This is the fixed part of a drone's outer-rotor motor. It carries the bearings and the wound stator. Datum: mounting face, z = 0, on the motor's axis.

- Below: a 3 mm plate, 48 mm wide, with four 4.5 mm holes on a 36 mm circle. M4 screws reach 5 mm past it. On the plate's long axis, 45 degrees from the screw holes, two 11 mm holes at radius 29.5 pass air and the leads.
- Two bearings, 10 x 22 x 6, at z = 0 to 6 and z = 17 to 23. A 1 mm spring ring, 21.5 x 17, presses the upper one upward.
- Stator: bore 28.04 mm, z = 8.5 to 20.5. Its windings reach down to z = 6.5 and out to radius 35.
- Beyond the bearings' inner rings, the rotor turns above z = 25, and outside radius 37.5 from z = 6 up.
- Loads: 80 N upward thrust through the lower bearing, 3 N m peak torque on the stator.
- Cooling air enters from below, and three leads leave at radius 29.5.
- Yearly need: 1,800.

Both bearings and the stator must share one axis, so I turn the base from a single piece of 6061, which also carries heat away from the stator.

A tower 28 mm in diameter rises to z = 23. It leaves 3 mm of wall around the bearings. The stator is bonded on and rests on a shoulder at z = 8.5. Peak torque shears the bond with 3 N m / 14 mm over about 1,050 mm², or 0.2 MPa.

The lower bearing enters from below against a shoulder at z = 6, so upward thrust presses it home. The upper seat is 7 mm deep, for the bearing and its spring.

The foot is a disc 74 mm across and 5.5 mm thick, which stays 1 mm below the windings and gives the M4 screws 5 mm of thread. Its underside tapers to a 1.5 mm rim to save mass. Ten 9 mm holes at radius 29.5 let in air and pass the leads.

CAD program (CadQuery, mm):

```python
"""Motor base."""

import cadquery as cq

MOTOR_PCD = 36
VENTS = 10
VENT_R = 29.5
VENT_D = 9
BEARING = (10, 22, 6)  # 6900
TOWER_D, TOWER_H, BASE_H = 28, 23, 5.5
PRELOAD_SPRING = (21.5, 17, 1)  # under the upper bearing, whose outer ring floats; the lower one takes the thrust
Z_PRELOAD = TOWER_H - BEARING[2] - PRELOAD_SPRING[2]
STATOR_Z = 8.5
BEARING_SEAT = (BEARING[1] + 0.02) / 2  # H7; the lower one with retaining compound
BASE_FOOT = [(24, 0), (37, 4)]
BASE_TOWER = [(TOWER_D / 2 - 0.5, TOWER_H), (TOWER_D / 2, TOWER_H - 0.5), (TOWER_D / 2, STATOR_Z), (15.5, STATOR_Z), (15.5, BASE_H), (37, BASE_H)]
BASE_BORE = [(BEARING_SEAT + 0.4, TOWER_H), (BEARING_SEAT, TOWER_H - 0.4), (BEARING_SEAT, Z_PRELOAD), (9.75, Z_PRELOAD),
             (9.75, BEARING[2]), (BEARING_SEAT, BEARING[2]), (BEARING_SEAT, 0.4), (BEARING_SEAT + 0.4, 0)]


def spin(profile):
    """Revolves (radius, z) corners about z."""
    return cq.Workplane("XZ").polyline(profile).close().revolve(360, (0, 0, 0), (0, 1, 0))


motor_holes = cq.Workplane("XY").polarArray(MOTOR_PCD / 2, 45, 360, 4).circle(4 / 2).extrude(BASE_H)
vents = cq.Workplane("XY").polarArray(VENT_R, 0, 360, VENTS).circle(VENT_D / 2).extrude(BASE_H)

result = spin(BASE_FOOT + BASE_TOWER[::-1] + BASE_BORE).cut(motor_holes).cut(vents)
```
